A table on a bench tester is moved sideways by a hand-turned screw. We need the nut that turns the screw's rotation into table travel.
- Yearly need: 300, one per tester.
- Screw: stainless steel, M10 x 1.5, oiled now and then. It turns but does not travel.
- Slide: an aluminium block. From its front face, on the screw's axis, a 14 mm bore runs 20 mm deep to a shoulder, then continues as an 11 mm passage.
- The slide's front face meets a plate at the end of the stroke, so nothing may stand out from it.
- Load: about 5 N in use. Turned hard against a stop with 0.6 N·m, the screw pushes or pulls with about 0.6/(0.12 x 0.010) = 500 N.
- The nut must neither turn nor creep in the slide.
- Wiped down with alcohol.

Stainless steel running on stainless steel tends to gall, so the nut is brass, turned from bar. The outside and the M10 thread are cut in one holding, which keeps the thread in line with the seat.

The outside is 14.03 mm for a 14 mm bore. This 0.03 mm of interference holds the nut against turning and against thrust both ways, without a screw or flange. The grip it needs is small: 500 N over about 840 mm² of seat is 0.6 N/mm².

The nut is 20 mm long, the full depth of the seat. It ends flush with the slide's face, so it takes nothing from the stroke, and about 13 turns of thread share the load and the wear. The wall outside the thread is 2 mm. Chamfers of 0.5 mm on the outer edges start it squarely in the bore.

The part in FreeCAD (millimetres):

```python
"""Cross nut."""

import FreeCAD as App
import Part
from FreeCAD import Vector

PRESS = 0.03  # interference of pressed seats
CROSS_D = 10
CROSS_NUT_D = 14
CROSS_NUT_L = 20


def turn(*outline):
    """Revolves an outline of (diameter, z) corners about z."""
    points = [Vector(d / 2, 0, z) for d, z in outline]
    half = Part.Face(Part.makePolygon(points + points[:1]))
    return half.revolve(Vector(0, 0, 0), Vector(0, 0, 1), 360)


def rod(d, length, bevel, hole=0):
    """A round with both outer edges chamfered, standing on z = 0."""
    return turn((hole, 0), (d - 2 * bevel, 0), (d, bevel), (d, length - bevel), (d - 2 * bevel, length), (hole, length))


nut = rod(CROSS_NUT_D + PRESS, CROSS_NUT_L, 0.5, CROSS_D)  # M10

result = nut
Part.show(result)
```
